Wooden boxes on a conveyor have to halt at one place, and later the stack has to leave over the same spot. Two fingers stand up in the boxes' way and fold down toward each other through 90°.

- Each is fixed to the end of a 30 mm shaft that runs along the conveyor. The shafts are 640 mm apart and 120 mm below the conveyor's top.
- Up: it must meet the box's end wall, which may begin as high as 92 mm above the conveyor's top.
- Down: it must lie below the conveyor's top and clear of the other finger.
- Blow of an arriving box: 1.7 kN along the shaft, anywhere up to the tip.
- Soil, damp and rough wood rub on it.
- 50 a year.

Folded, each finger has half of the 640 mm. A reach of 315 mm from the shaft's axis leaves 10 mm between the two tips. Upright, it stands 195 mm above the conveyor's top, so it overlaps the box's wall by at least 103 mm.

The blow bends the finger across its thickness: 1.7 kN × 315 mm = 535 N m. A section of 80 × 15 mm has 3,000 mm³, which gives 178 MPa. In S235 that holds; 12 mm would reach 279 MPa and bend.

Lying down, its 80 mm width comes 40 mm above the shaft's axis, so 80 mm remain to the conveyor's top.

It is laser-cut from plate. The shaft goes through a 30.3 mm hole and is welded in. The foot has R25 corners, the tip R5. It is zinc plated.

The part in CadQuery (millimetres):

```python
"""Finger. The origin lies on the shaft's axis, at half the plate's thickness; y points up to the tip of the upright finger, z along the shaft."""

import cadquery as cq

UC206 = (30, 41, 15.9, 22.2, 17.5, 6)
FINGER_W = 80
FINGER_T = 15
FINGER_H = 315
FINGER_SHAFT_D = UC206[0]


def make_finger():
    return (
        cq.Workplane("XY")
        .center(0, (FINGER_H - FINGER_W / 2) / 2)
        .box(FINGER_W, FINGER_H + FINGER_W / 2, FINGER_T)
        .edges("|Z and <Y")
        .fillet(25)
        .edges("|Z and >Y")
        .fillet(5)
        .faces(">Z")
        .workplane(origin=(0, 0, 0))
        .hole(FINGER_SHAFT_D + 2 * 0.15)
    )


result = make_finger()
```
